Between a laser head's heat sink and the slide that focuses it we need a joining piece. The dealer must be able to take the head off from the two sides, without reaching behind it.

Heights are from the slide's underside, in mm. The slide shows a flat front, 33.95 wide and 62 high. Above 40 it is only 5.5 thick, and a fixed bracket 36 wide passes 0.8 behind that. Each flank of the slide has M3 threads at heights 36 and 56, 2.75 behind the front face.

The heat sink is 40 wide with a flat back and has M3 threads 6.5 deep at x ±8, heights 10 and 46. The head weighs about 0.4 kg and is accelerated at 4 m/s². It must sit square to the slide, since the beam follows it. Annual quantity 2,000.

A shallow channel fits: its web screws to the sink and its flanges embrace the slide, so the four screws that release the head go in from the sides.

It is extruded in 6063 and sawn to 62 mm, the full height of the slide's face, which keeps the head square. Outside it is 40 mm wide like the sink. The flanges are 3 mm thick and are milled on their insides to a gap of 34 mm. That leaves 0.05 mm in all on the slide, closer than I would trust to the extrusion.

The flanges end 5.5 mm behind the web, level with the back of the slide's thin wall, so the bracket still passes with 0.8 mm.

The web is 2.5 mm thick. Its four screws are countersunk 1.7 mm deep, so their heads lie flush and the slide's face beds flat on it. An M3 × 8 screw then has 5.5 mm left for the sink.

The model, in CadQuery:

```python
"""Laser mount."""

import cadquery as cq

CLEAR_M3 = 3.4
SINK_M3 = 6.8  # ISO 10642
SLIDER_WALL = 5.5
SLIDER_HEIGHT = 62
SIDE_SCREWS = (36, 56)
MOUNT_WALL, MOUNT_FLANGE, MOUNT_SCREW_PITCH, MOUNT_SCREW_Z = 2.5, 3, 16, (10, 46)
HEAD = 40

MOUNT_SCREWS = [(s * MOUNT_SCREW_PITCH / 2, z) for s in (-1, 1) for z in MOUNT_SCREW_Z]


def mount_section():
    """y = 0 lies on the heat sink's back."""
    outer, inner, tip = HEAD / 2, HEAD / 2 - MOUNT_FLANGE, MOUNT_WALL + SLIDER_WALL
    half = [(outer, 0), (outer, tip), (inner, tip), (inner, MOUNT_WALL)]
    return half + [(-x, y) for x, y in reversed(half)]


mount = (
    cq.Workplane("XY")
    .polyline(mount_section())
    .close()
    .extrude(SLIDER_HEIGHT)
    .edges("|Z and (<X or >X)")
    .fillet(0.5)
)
mount = (
    mount.copyWorkplane(cq.Workplane("ZX", origin=(0, MOUNT_WALL, 0)))
    .pushPoints([(z, x) for x, z in MOUNT_SCREWS])
    .cskHole(CLEAR_M3, SINK_M3, 90)
)
mount = (
    mount.copyWorkplane(cq.Workplane("YZ", origin=(HEAD / 2, 0, 0)))
    .pushPoints([(MOUNT_WALL + SLIDER_WALL / 2, z) for z in SIDE_SCREWS])
    .hole(CLEAR_M3)
)

result = mount
```
